- Seals the removable rear panel of an outdoor distribution board to IP67.
- Datum: panel centre, x across, y up.
- The panel has a groove for it: 518 × 752 mm outside, 20 mm wide, 3.3 mm deep, outer corners 23 mm. The panel lands on a flat plastic ledge, which closes the groove.
- 24 screw sleeves, 9 mm outside, pass through the middle of the groove: at (±246, ±361); x ±52 and ±156 on y ±366; x ±249 on y ±52, ±156 and ±260.
- Round each sleeve a threaded insert's head, 13 mm across, lies flush in the ledge. Water must not get in past it.
- Water pressure about 6 kPa at mid-height; −20 to 75 °C.
- The panel comes off for service and goes back on the same seal.
- 2,000 boards a year, one in each.

Large plastic faces are never quite flat, so the seal has to follow them at low force. Closed-cell EPDM foam does this, takes no water into its cells and stands weather and 75 °C. At 5 mm thick it is squeezed to the groove's 3.3 mm, or by 34%.

The band is 18 mm wide and leaves 1 mm on each side of the groove to spread into. Centred on the screws, it covers each 13 mm insert head with at least 2.3 mm to spare on both sides, so the joint round the insert is sealed too. The 9 mm holes fit the sleeves closely and leave about 4.5 mm of foam on either side. At the corners the band bends at 22 mm outside radius, which keeps the corner screws near its middle.

It is a flat shape and is die cut from sheet in one piece, 516 × 750 mm, so there is no butt joint to leak.

The model, in OpenSCAD:

```openscad
// Panel gasket.

$fn = 96;

SPACER_D = 9;
SCREW_X = 249;
SCREW_Z = 366;
SCREW_PITCH = 104;
CORNER_SCREW = [246, 361];
PANEL_GASKET = [516, 750];  // it covers the screws' inserts
PANEL_GASKET_W = 18;
PANEL_GASKET_R = 22;
PANEL_GASKET_T = 5;
eps = 0.01;

module rounded_rectangle(size, radius) {
    offset(r = radius)
        square([size[0] - 2 * radius, size[1] - 2 * radius], center = true);
}

// A rounded rectangular band of that outer size.
module band(size, radius, width) {
    difference() {
        rounded_rectangle(size, radius);
        rounded_rectangle([size[0] - 2 * width, size[1] - 2 * width], radius - width);
    }
}

PANEL_SCREWS = concat(
    [for (i = [-1, 1], j = [-1, 1]) [i * CORNER_SCREW[0], j * CORNER_SCREW[1]]],
    [for (k = [0:3], j = [-1, 1]) [(k - 1.5) * SCREW_PITCH, j * SCREW_Z]],
    [for (i = [-1, 1], k = [0:5]) [i * SCREW_X, (k - 2.5) * SCREW_PITCH]]
);

module gasket() {
    difference() {
        linear_extrude(PANEL_GASKET_T)
            band(PANEL_GASKET, PANEL_GASKET_R, PANEL_GASKET_W);
        for (p = PANEL_SCREWS)
            translate([p[0], p[1], -eps])
                cylinder(d = SPACER_D, h = PANEL_GASKET_T + 2 * eps);
    }
}

gasket();
```
